Oil for the rod side of a leaning hydraulic cylinder arrives through a pipe alongside the barrel and must turn into the barrel near its upper end. This piece makes the turn.

- It is welded to the barrel, 75 mm in diameter, over a 10 mm port with a round seat 16 mm wide and 3 mm deep.
- The pipe is 18 mm outside and 10 inside. It comes from the lower end, parallel to the barrel, with its axis 28.5 mm above the barrel's surface, and stops 9 mm short of the port's axis. It is welded in.
- Flow 33 l/min; pressure up to 210 bar.
- The port faces outward and upward, so air collects here and must be let out by hand, with a 6 mm steel ball under an M8 screw.
- Twelve a year.

Everything here lies on the port's axis except the pipe, so a turned bar with one cross hole does the job. S235 welds readily to barrel and pipe.

The body is 34 mm across and 54.5 long. A 15.8 mm spigot drops into the barrel's seat and holds the boss in place for welding, and the foot is bevelled from 34 to 30 mm to make room for the seam.

A 10 mm drilling comes up from the barrel and meets the pipe's way 28.5 mm up. The pipe sits in a socket 18.5 mm wide and 8 deep, whose floor is where the pipe ends. Through 10 mm the oil runs at 7 m/s.

The outer end is the highest point, so the bleed goes there: an M8 thread, and below it a 3 mm hole whose drilled cone is the ball's seat. The end is coned to 16 mm, which leaves 4 mm of steel round the thread.

The part in CadQuery (millimetres):

```python
"""Head boss."""

import math
import cadquery as cq

M8 = (8, 1.25, 6.8)
POINT = 118                                   # drill point
BARREL_D = 75
PASSAGE = 10
BLEED_DEPTH = 14
BLEED_D = 3
BOSS_D, BOSS_SPIGOT, BOSS_SINK = 34, 16, 3
HEAD_BOSS_END = 92
HEAD_BOSS_CONE = (9, 5)
PIPE_X = 66
PIPE_D = 18
PIPE_SOCKET = 9

BLEED = [(M8[0], 12), (M8[2], BLEED_DEPTH)]


def drilling(point, x_dir, normal, steps):
    """What drills and taps take out below a mouth; each drill leaves its point."""
    cone, r = math.tan(math.radians(POINT / 2)), steps[0][0] / 2
    outline = [(0, 1), (r, 1)]
    for (d, depth), (inner, _) in zip(steps, steps[1:] + [(0, 0)]):
        flat = (d, inner) == (M8[0], M8[2])
        outline += [(d / 2, -depth), (inner / 2, -depth - (0 if flat else (d - inner) / 2 / cone))]
    # the plane's y axis points out of the mouth
    return (
        cq.Workplane(cq.Plane(origin=point, xDir=x_dir, normal=normal))
        .polyline(outline).close()
        .revolve(360, (0, 0), (0, 1))
    )


HEAD_BOSS_L = HEAD_BOSS_END - BARREL_D / 2
PIPE_WAY = [(PIPE_D + 0.5, BOSS_D / 2 - PIPE_SOCKET), (PASSAGE, BOSS_D / 2)]

# A weld-on port: spigot, weld bevel and body; z = 0 lies on the tube's crown.
piece = (
    cq.Workplane("XZ")
    .polyline([
        (0, 0.5 - BOSS_SINK),
        (BOSS_SPIGOT / 2 - 0.1, 0.5 - BOSS_SINK),
        (BOSS_SPIGOT / 2 - 0.1, 0),
        (BOSS_D / 2 - 2, 0),
        (BOSS_D / 2, 2),
        (BOSS_D / 2, HEAD_BOSS_L - HEAD_BOSS_CONE[1]),
        (BOSS_D / 2 - HEAD_BOSS_CONE[0], HEAD_BOSS_L),
        (0, HEAD_BOSS_L),
    ])
    .close()
    .revolve(360, (0, 0), (0, 1))
)

passage = drilling((0, 0, -BOSS_SINK), (1, 0, 0), (0, 1, 0),
                   [(PASSAGE, PIPE_X - BARREL_D / 2 + BOSS_SINK + 3)])
pipe = drilling((BOSS_D / 2, 0, PIPE_X - BARREL_D / 2), (0, 1, 0), (0, 0, -1), PIPE_WAY)
bleed = drilling((0, 0, HEAD_BOSS_L), (1, 0, 0), (0, -1, 0), BLEED + [(BLEED_D, 23)])

result = piece.cut(passage).cut(pipe).cut(bleed)
```
